- Fixes a hollow spray boom to the shaft that tilts it, and shuts the boom's inner end against spray.
- Distances run outward from the machine's middle; heights are from the shaft's axis.
- Shaft: 25 mm, from 54 to 90 mm, with a key 5 × 3 × 28.
- The head's two flat sides are at 52 mm. Only one has an arc-shaped slot of 26 mm radius, 8.6 wide and 5 deep, for a stop that limits the tilt.
- Boom floor: 3 mm sheet, 91 mm wide, sides folded up 24 mm with 85 mm between them, upper face 30 mm below the axis, starting at 59 mm.
- Boom cover: 93 mm wide inside, its top 31.5 mm above the axis, sealed by 1.5 mm foam.
- Loads: 210 N up or down, or 200 N backwards, at 460 mm; 15 N m of tilt.
- 100 a year.

Mount and closure are one milled piece of 6061, so there is no joint between them to seal. A 5 mm flange, 91 mm wide, fills the boom's root and leaves 1 mm at the cover for the squeezed foam. The floor's end is bedded against it in sealant.

Behind it a block runs to 90 mm and uses the shaft's full length. It is 80 mm wide at the floor and tapers towards the top, where little load passes.

Four M5 threads, 66 mm apart across and 18 along, hold the floor. With 210 N downwards at the tip the outer pair carries most, about 1.6 kN a screw, so the threads are 10 mm deep.

The broached keyway takes the tilt torque, and an M5 set screw presses on the key. The keyway runs right through the flange and would let spray in past the key, so the hub is set on the shaft with retaining compound, which fills the 0.1 mm over the key. A reamed 8 mm hole faces the head's slot. Both hubs have it, so they are identical, but only the hub at the slot gets a stop pin; on the other side a pin would strike the head.

CAD program (OpenSCAD, mm):

```openscad
// Boom hub. Its flange closes the boom's root.

$fn = 96;
eps = 0.01;

SKIN = 1.5;  // the boom cover's sheet
HEAD_BEARING = [25, 37, 7];
SHAFT_END = 90;
HUB_KEY_W = 5;
STOP_R = 26;
STOP_ANGLE = 22;
STOP_DEEP = 13.5;
HUB_HALF = 40;
BOOM_FROM = 54;
BOOM_W = 96;
BOOM_H = 66;
BOOM_EDGE = 10;
BOOM_FLOOR_T = 3;
BOOM_GAP = 1;
BOOM_LAND = 5;
BOOM_LOW = -BOOM_H / 2;
BOOM_FLOOR = BOOM_LOW + BOOM_FLOOR_T;
PITCH = 0.8;  // M5
DOWEL_HOLE = 7.98;

HUB_KEY_Z = (BOOM_FROM + SHAFT_END) / 2;
HUB_TOP = 22;
HUB_KEYWAY = HEAD_BEARING[0] / 2 + 1.2;
FLOOR_INSET = SKIN + BOOM_GAP;

function unit(v) = v / norm(v);
function xy(p) = [p[0], p[1]];

// A convex polygon. The third number at a corner rounds it.
module outline(points) {
    n = len(points);
    hull()
        for (i = [0 : n - 1]) {
            p = xy(points[i]);
            r = points[i][2];
            u = unit(xy(points[(i + n - 1) % n]) - p);
            v = unit(xy(points[(i + 1) % n]) - p);
            half_angle = acos(u * v) / 2;
            translate(p + unit(u + v) * r / sin(half_angle))
                circle(r);
        }
}

// The right half's corners, from the foot up, and their mirror image.
function symmetric(side) = concat(
    side,
    [for (i = [len(side) - 1 : -1 : 0]) [-side[i][0], side[i][1], side[i][2]]]
);

// Extrudes an x-z profile between two y positions.
module along_y(from, to) {
    translate([0, to, 0])
        rotate([90, 0, 0])
            linear_extrude(to - from)
                children();
}

// A hole up along z; a blind one ends in the drill's point.
module drill(d, depth, blind = false) {
    point = blind ? d / 2 / tan(59) : 0;
    rotate_extrude()
        polygon([[0, -eps], [d / 2, -eps], [d / 2, depth], [0, depth + point]]);
}

// Blind threads, drilled three pitches deeper.
module tap(d, depth) {
    drill(d, depth);
    drill(d - PITCH, depth + 3 * PITCH, blind = true);
}

module body() {
    along_y(BOOM_FROM, SHAFT_END)
        outline(symmetric([
            [HUB_HALF, BOOM_FLOOR, 1],
            [HUB_HALF, -12, 6],
            [14, HUB_TOP, 8]
        ]));
}

// The flange fits inside the cover's outline; the floor's underside lies open.
module flange() {
    half = BOOM_W / 2 - FLOOR_INSET;
    top = BOOM_H / 2 - FLOOR_INSET;
    along_y(BOOM_FROM, BOOM_FROM + BOOM_LAND)
        outline(symmetric([
            [half, BOOM_LOW, 2 * BOOM_FLOOR_T],
            [half, top, BOOM_EDGE - FLOOR_INSET]
        ]));
}

module bore() {
    r = HEAD_BEARING[0] / 2;
    rotate([-90, 0, 0])
        rotate_extrude()
            polygon([
                [0, BOOM_FROM - eps],
                [r + 0.5, BOOM_FROM - eps],
                [r + 0.5, BOOM_FROM],
                [r, BOOM_FROM + 0.5],
                [r, SHAFT_END + eps],
                [0, SHAFT_END + eps]
            ]);
}

module keyway() {
    translate([-HUB_KEY_W / 2, BOOM_FROM - eps, 0])
        cube([HUB_KEY_W, SHAFT_END - BOOM_FROM + 2 * eps, HUB_KEYWAY]);
}

difference() {
    union() {
        body();
        flange();
    }

    bore();
    keyway();

    // set screw
    translate([0, HUB_KEY_Z, HUB_TOP])
        rotate([180, 0, 0])
            drill(5, HUB_TOP);

    // hub screws
    for (x = [-1, 1] * (HUB_HALF - 7), y = [BOOM_FROM + BOOM_LAND + 7, SHAFT_END - 6])
        translate([x, y, BOOM_FLOOR])
            tap(5, 10);

    // stop dowel
    translate([STOP_R * cos(STOP_ANGLE), BOOM_FROM, -STOP_R * sin(STOP_ANGLE)])
        rotate([-90, 0, 0])
            drill(DOWEL_HOLE, STOP_DEEP + 2, blind = true);
}
```
